Inside a vacuum pump's oil box, a straight line takes air from a valve to the second stage, where it helps to carry water vapour out.

Requirements:
- Rear end: push-in fitting for 6 mm outside diameter, socket 17 mm deep.
- Front end: brass solder union, socket 6.1 mm in diameter and 8 mm deep.
- The two socket floors face each other on one axis, 183 mm apart.
- The air leaves through a 2.5 mm port, which is to set the flow; the tube must not.
- Surroundings: oil mist at about 75 °C; up to 1.4 bar across the wall.
- Quantity: 3,000 a year.

Solder at one end and hot oil mist all round point to copper. It wets easily, and 75 °C does not trouble it. Stock tube, 6 mm outside with a 1 mm wall, fits both sockets. It has to be sawn square and deburred at both ends. The rear end also has an outside chamfer of 0.5 mm x 45°, because a sharp edge there can cut the push-in fitting's seal as the tube goes in. The chamfer narrows the tip to 5 mm and leaves half the wall as a flat end. The other end stays square and is the one to solder into the union.

The bore is 4 mm, so its area is 12.6 mm² against 4.9 mm² for the port. The port therefore stays the narrowest place.

The length is 182.5 mm. With the front end home in the union, the rear end stops 0.5 mm short of the fitting's floor, so the tube cannot hold the joint open. No bends are needed.

CAD program (build123d, mm):

```python
"""Ballast tube."""

from build123d import *

ON = (Align.CENTER, Align.CENTER, Align.MIN)
BOX_L = 201
BED = -46
DRIVE_T = 22
HV_L = 105
CENTRE_T = 33
LV_L = 26
END_T = 22
TUBE_D = 6
TUBE_WALL = 1
TUBE_CHAMFER = 0.5  # spares the push-in fitting's seal
UNION_L = 20
UNION_SOCKET = 8
Y_HOUSING = BOX_L
Y_DRIVE = Y_HOUSING - BED
Y_HV = Y_DRIVE - DRIVE_T
Y_CENTRE = Y_HV - HV_L
Y_LV = Y_CENTRE - CENTRE_T
Y_END = Y_LV - LV_L
TUBE_L = Y_DRIVE - 2.5 - (Y_END - END_T / 2 + UNION_L - UNION_SOCKET)
bore = TUBE_D - 2 * TUBE_WALL
d = TUBE_D
t = TUBE_L

with BuildPart() as ring:
    Cylinder(d / 2, t, align=ON)
    chamfer(ring.edges().sort_by(Axis.Z)[-1], TUBE_CHAMFER)  # rear end
    Hole(bore / 2)

result = ring.part
```
